Two equal windings in series drive a hand-held magnet tool from 6 V DC. Together they may draw about 3 A when the current is steady; a contact interrupts it some 100 times a second.

Each is wound on a core taped to 8.3 mm diameter, between two washers 20.5 mm apart and 20 mm across. Datum is the upper face of the lower washer. Leave at least 1 mm of radius inside the washers' rims for a shrink sleeve. Both ends must come out through the lower washer, 5.2 and 8.3 mm from the axis on one radius. The washer is 1.5 mm thick, and the steel base lies 4.5 mm below the datum. Against the washer's underside sits a steel E-clip, 14 mm across and 0.9 mm thick; its mouth is 5.8 mm wide and centred on the radius of the two ends. Leads are soldered to the ends afterwards. Make 800 a year.

Three amps from 6 V means 2 ohm for the pair, so 1 ohm each. Enamelled copper wire of 0.5 mm, 0.55 mm over its enamel, gives that in the space: 37 turns fill 20.5 mm, and 8 layers make about 285 turns after the climbs between layers. The mean turn is 40 mm, so 11.5 m of wire comes to 1.0 ohm.

Eight is an even number, so start and finish both end at the lower washer. The outside is 17.4 mm, which leaves 1.3 mm to the washers' rims.

The wire is wound straight on the taped core, which saves a bobbin and keeps the copper close to the iron. Each end drops 2.9 mm below the datum, which keeps the wire 1.35 mm off the base, and turns with a 0.8 mm radius into a 6 mm tail for soldering. The tails point different ways, to keep the joints apart. The start's tail runs out through the clip's mouth, and its wire clears the clip by about 1 mm.

CAD program (CadQuery, mm):

```python
"""Winding."""

import cadquery as cq

CORE_L = 28.8
CORE_HEAD_T = 2.3
CORE_D = 8
CHEEK_T = 1.5
CHEEK_Z = 3
LEAD_RS = (5.2, 8.3)
TURNS, WINDING_D = 37, 17.4  # turns in a layer
WIRE_D = 0.5
TAPE_T = 0.15
TAIL_DROP, TAIL_L, TAIL_R, TAIL_WAYS = 2.9, 6, 0.8, (225, 0)  # the two ends, to which the leads are soldered
WINDING_Z, WINDING_BORE = CHEEK_Z + CHEEK_T, CORE_D + 2 * TAPE_T
SPOOL_H = CORE_L - CORE_HEAD_T - CHEEK_T - WINDING_Z

# Enamelled wire, wound tight on the taped core between its washers. The layers are drawn as one ring with the turns of the outer one
pitch, inner, crest = SPOOL_H / TURNS, WINDING_BORE / 2, WINDING_D / 2
root = crest - 0.3 * pitch
profile = cq.Workplane("XZ").moveTo(root, SPOOL_H).lineTo(inner, SPOOL_H).lineTo(inner, 0).lineTo(root, 0)
for k in range(TURNS):
    profile = profile.threePointArc((crest, (k + 0.5) * pitch), (root, (k + 1) * pitch))
winding = profile.close().revolve(360, (0, 0, 0), (0, 1, 0))

for r, way in zip(LEAD_RS, TAIL_WAYS):
    path = (
        cq.Workplane("XZ", origin=(0, -r, 0))
        .transformed(rotate=(0, way, 0))
        .moveTo(0, pitch)
        .lineTo(0, TAIL_R - TAIL_DROP)
        .tangentArcPoint((TAIL_R, -TAIL_R))
        .lineTo(TAIL_L, -TAIL_DROP)
        .wire()
    )
    tail = cq.Workplane("XY", origin=(0, -r, pitch)).circle(WIRE_D / 2).sweep(path)
    winding = winding.union(tail)

result = winding
```
